In a cycloidal reducer, fixed posts pick up the turn of two orbiting discs. I want a loose roller on each post, so that the discs roll and don't rub.

The post is 4.598 mm in diameter and 16.06 long between a flat ring, our datum, and a flange. A 0.8 mm fillet joins it to the flange. The disc holes are 6.7 mm, and their centres orbit the post's axis at a radius of 0.6. They lie from 0.42 to 7.82 and from 8.24 to 15.64; the last 0.3 mm of each is a chamfer. A disc can press with 1.7 kN for a moment.

Total play from post to hole: 0.004 mm on the diameter, because all of it shows up as backlash. It runs in grease. We need 6,000 a year.

The orbit sets the outside: 6.7 - 2 x 0.6 = 5.5 mm, less half the allowed play, gives 5.498. The other half goes to the bore, 4.6 mm on the 4.598 post. That leaves a wall of 0.449 mm, which rolls under load, so I use 100Cr6, turned and parted from bar, hardened, and ground inside and out. On the post, 1.7 kN over 4.6 x 6.9 mm is 54 MPa.

Grinding to 0.002 mm of play piece by piece would cost too much. The sleeves are sorted into classes 0.001 apart and picked for each post.

A sleeve of the full 16.06 would ride up the fillet. At 15.4 mm it stands clear; pushed the other way, its 0.25 mm bore chamfer stops on the fillet. It ends 0.24 mm below the upper disc's top, where the hole is chamfered anyway. Both ends are alike, so it can't go in the wrong way round.

CAD program (CadQuery, mm):

```python
"""Drive sleeve."""

import cadquery as cq

HOLE_PLAY = 0.002
THROW = 0.6
SLEEVE_BORE, SLEEVE_L, SLEEVE_CHAMFER, DRIVE_HOLE_D = 4.6, 15.4, 0.25, 6.7
SLEEVE_D = DRIVE_HOLE_D - 2 * THROW - HOLE_PLAY

sleeve = (
    cq.Workplane("XY")
    .circle(SLEEVE_D / 2)
    .circle(SLEEVE_BORE / 2)
    .extrude(SLEEVE_L)
    .faces("|Z")
    .edges(cq.selectors.RadiusNthSelector(0))
    .chamfer(SLEEVE_CHAMFER)
)

result = sleeve
```
